Owners of a benchtop wafer prober want it marked as their asset on its front, where it can be read from the operator's place. The plate goes on a flat, painted plastic wall 5 mm thick that leans back 11.5°; measured from the wall's lower left corner, the free field runs from 10 to 450 mm across and from 71 to 118 mm up, between a rating plate and the wall's rounded top edge. It carries no load, stays in a room at 18 to 28 °C, and 150 are needed a year.

The field is 47 mm high and the wall is flat, so a plain flat plate of 157 x 28 mm fits with 19 mm of height to spare. I cut it by laser from 1.5 mm blue acrylic. The colour goes right through the sheet, so the cut edges need no paint, and with no load on it the plate can be this thin.

It has no screw holes. It is glued on, which saves drilling the 5 mm wall and leaves the whole face free for marking. The corners have a 1 mm radius.

The part in build123d (millimetres):

```python
"""Asset plate. Origin in the middle of its glued face, x to the right, y up the wall, z out of it.
ASSET_PLATE gives the place of that middle on the wall, across and up from a point 2.5 left of the wall's lower left corner, and then width and height."""

from build123d import *

ASSET_PLATE = (91, 97, 157, 28)
SHEET = 1.5


def across(axis, at):
    return {"z": Plane.XY.offset(at), "x": Plane.YZ.offset(at), "y": Plane.XZ.offset(-at)}[axis]


def pull(sketch, start, end, axis="z", mode=Mode.ADD, frame=Location()):
    """Extrudes a sketch from start to end along an axis of the frame."""
    plane = Plane(frame * across(axis, start).location)
    extrude(plane.from_local_coords(sketch), end - start, dir=plane.z_dir * (-1 if axis == "y" else 1), mode=mode)


def prism(points, start, end, axis="z", mode=Mode.ADD, frame=Location(), r=0):
    with BuildSketch() as outline:
        Polygon(*points, align=None)
        if r:
            fillet(outline.vertices(), r)
    pull(outline.sketch, start, end, axis, mode, frame)


def corners(u0, u1, v0, v1):
    return [(u0, v0), (u1, v0), (u1, v1), (u0, v1)]


def around(at, w, h):
    return at[0] - w / 2, at[0] + w / 2, at[1] - h / 2, at[1] + h / 2


def slab(x0, x1, y0, y1, z0, z1, mode=Mode.ADD, frame=Location(), r=0):
    prism(corners(x0, x1, y0, y1), z0, z1, "z", mode, frame, r)


def make_plate(w, h, t, r=1):
    with BuildPart() as plate:
        slab(*around((0, 0), w, h), 0, t, r=r)
    return plate.part


result = make_plate(*ASSET_PLATE[2:], SHEET)
```
